A line worker lifts a 0.83 kg bushing, sets it in its stand and clamps it there, all through this one part and an insulated stick. Datum: the front face of the 1.9 mm shelf it passes through.

An M8 nut, 6.8 mm high, is fixed on that face. At the part's rear end an M8 dome nut takes 9.6 mm of thread and presses on the cabinet wall. The shelf leans, so the part meets that wall 9° out of square. The dome nut starts against the shelf's rear face and must advance up to 16 mm.

The stick's hook needs an opening of at least 15 mm, which stays 75 mm or more in front of the shelf, to reach past a parked connector. It must not slip out. Twist reaches 2 N m and thrust 1.2 kN. The cabinet is damp.

One piece of 304 rod does it: threaded M8 at one end and bent to an eye at the other. Stock rod of 7.94 mm is close to the thread's size. At 2 N m the thread's root, 6.47 mm across, sees about 38 MPa in torsion. The thrust adds 1,200 / 36.6 = 33 MPa. The slanting wall also pushes the dome nut sideways, with up to 1,200 × tan 9° = 190 N. At 16 mm of advance this force acts 27.8 mm behind the fixed nut and bends the root, whose section modulus is 26.6 mm³, with 190 × 27.8 / 26.6 = 199 MPa. Together that makes √((199 + 33)² + 3 × 38²) = 241 MPa. Annealed 304 may yield at 205 MPa, so the rod must be ordered cold-finished, with a yield of at least 310 MPa.

The thread is 92 mm long. With the dome nut, shelf and fixed nut taken off, 73.7 mm of travel remain, far more than the wall asks.

The eye has a centreline radius of 12 mm, so it opens 16.1 mm inside. A crank of 50° below it brings its centre back on to the shank's axis, so lifting and twisting act in line. That centre stands 101 mm in front of the shelf when retracted, and 85 mm after 16 mm of advance.

The eye is left unwelded. Its tail stops about 2 mm from the neck: room for the bending tool, but too little for a hook to slip through.

The part in build123d (millimetres):

```python
"""Eyebolt. z = 0 is its rear end, 11.5 behind the shelf's front face when retracted; +z points to the front."""

from math import cos, radians, sin
from build123d import *

THREAD_D = 8
THREAD_L = 92
ROD_D = 7.938  # nearest stock rod
SHANK_L, TIP_CHAMFER = 93.5, 0.5
NECK_R, NECK_ANGLE, EYE_R, EYE_ANGLE = 8, 50, 12, 258
EYE_TAIL = 8.4  # leaves the bender a gap of 2 at the neck
NECK_L = ((NECK_R + EYE_R) * cos(radians(NECK_ANGLE)) - NECK_R) / sin(radians(NECK_ANGLE))  # centres the eye
ON_FLOOR = (Align.CENTER, Align.CENTER, Align.MIN)

with BuildLine() as path:
    shank = Line((0, THREAD_L), (0, SHANK_L))
    crank = JernArc(shank @ 1, shank % 1, NECK_R, -NECK_ANGLE)
    neck = Line(crank @ 1, crank @ 1 + (crank % 1) * NECK_L)
    eye = JernArc(neck @ 1, neck % 1, EYE_R, EYE_ANGLE)
    tail = Line(eye @ 1, eye @ 1 + (eye % 1) * EYE_TAIL)
with BuildPart() as eyebolt:
    Cylinder(THREAD_D / 2, THREAD_L, align=ON_FLOOR)
    chamfer(eyebolt.edges().sort_by(Axis.Z)[0], TIP_CHAMFER)
    with BuildSketch(Plane.XY.offset(THREAD_L)):
        Circle(ROD_D / 2)
    sweep(path=Plane.XZ * path.wire())
    chamfer(eyebolt.faces().sort_by_distance(Plane.XZ.from_local_coords(tail @ 1))[0].edges(), TIP_CHAMFER)

result = eyebolt.part
```
